Samples and tools lie loose in a tracked carrier's basket, and its motor driver board stands on the same floor. This piece keeps them apart. From the board's centre: the board is 126 mm across the vehicle and 90 mm along it, on 15 mm pillars. Its tallest plug ends 45 mm above the floor, and that plug's leads turn over at up to 57 mm. Two cable bushes, 22 mm in diameter, come up through the floor 25 mm behind the centre and 70 mm to either side; their leads must be covered too. More leads arrive along the floor from both sides, about 6 mm ahead of the centre, and stay plugged in when the board is inspected. Other leads cross 89 mm ahead and 110 mm to the right. A 5 kg load may lean on it with 13 N on a ramp. The board gives off heat, and the sheltered hood is in front. Two a year.

Board, plugs and both bushes fit under one box of 100 x 174 mm, so nothing live on the board is left open to the basket. At 60 mm high it has 58.4 mm inside, 1.4 mm over the highest lead.

I print it in PETG on its top, so walls and bosses rise without support. Walls and top are 1.6 mm, enough for a 13 N push spread over a face. A 12 mm square boss in each corner stiffens the box and takes a heat-set insert. The screws come from under the floor, and the top stays smooth.

Each side wall has a notch at the floor, 22 mm wide and 9 mm high, for the arriving leads. Because the notches are open below, the cover lifts off with every plug in place. Nine vents of 3 x 22 mm, about 590 mm² together, are in the front wall only. They face the hood, where nothing falls in.

The part in FreeCAD (millimetres):

```python
"""Board guard. A closed cover, screwed on from under the floor. The leads enter by notches in its rim, so it lifts off them."""

import FreeCAD as App
import Part
from FreeCAD import Vector

LEAD_IN = 0.5
LUG_H = 12
PLATE_R = 3
COVER, COVER_T, COVER_BOSS_D, COVER_NOTCH, COVER_NOTCH_X = (100, 174, 60), 1.6, 12, (22, 9), 6  # over the board and both bushes
VENT, VENTS, VENT_STEP, VENT_Z = (3, 22), 9, 12, 28  # in the cover's front wall, under the hood
INSERT_L = {4: 8, 5: 10}
LEFT, RIGHT = 1, -1


def rounded_box(length, width, height, r, x=0, y=0):
    """A box with rounded upright edges, centred on x, y and standing on z = 0."""
    box = Part.makeBox(length, width, height, Vector(x - length / 2, y - width / 2, 0))
    return box.makeFillet(r, [e for e in box.Edges if e.BoundBox.ZLength > height / 2])


def insert_hole(m, deep, x, y):
    """The hole of a heat-set insert, with room for the screw's tip, up from the rim at x, y."""
    bore = Part.makeCylinder((m + 1) / 2, INSERT_L[m], Vector(x, y, 0))
    tip = Part.makeCylinder((m + 0.4) / 2, deep, Vector(x, y, 0))
    return bore.fuse(tip)


def both_sides(points):
    return [(x, s * y) for x, y in points for s in (LEFT, RIGHT)]


COVER_BOSSES = both_sides([(s * (COVER[0] - COVER_BOSS_D) / 2, (COVER[1] - COVER_BOSS_D) / 2) for s in (1, -1)])

cover = rounded_box(*COVER, PLATE_R)
cover = cover.makeChamfer(LEAD_IN, [e for e in cover.Edges if e.CenterOfMass.z > COVER[2] - 0.01])

inside = Part.makeBox(
    COVER[0] - 2 * COVER_T,
    COVER[1] - 2 * COVER_T,
    COVER[2] - COVER_T,
    Vector(COVER_T - COVER[0] / 2, COVER_T - COVER[1] / 2, 0),
)
for x, y in COVER_BOSSES:
    inside = inside.cut(rounded_box(COVER_BOSS_D, COVER_BOSS_D, COVER[2], PLATE_R, x, y))
cover = cover.cut(inside)

for x, y in COVER_BOSSES:
    cover = cover.cut(insert_hole(4, LUG_H, x, y))

notch = Part.makeBox(
    COVER_NOTCH[0], COVER[1], COVER_NOTCH[1],
    Vector(COVER_NOTCH_X - COVER_NOTCH[0] / 2, -COVER[1] / 2, 0),
)
cover = cover.cut(notch)

for i in range(VENTS):
    y = (i - (VENTS - 1) / 2) * VENT_STEP
    vent = Part.makeBox(
        4 * COVER_T, *VENT,
        Vector(COVER[0] / 2 - 2 * COVER_T, y - VENT[0] / 2, VENT_Z - VENT[1] / 2),
    )
    cover = cover.cut(vent)

result = cover.removeSplitter()
Part.show(result)
```
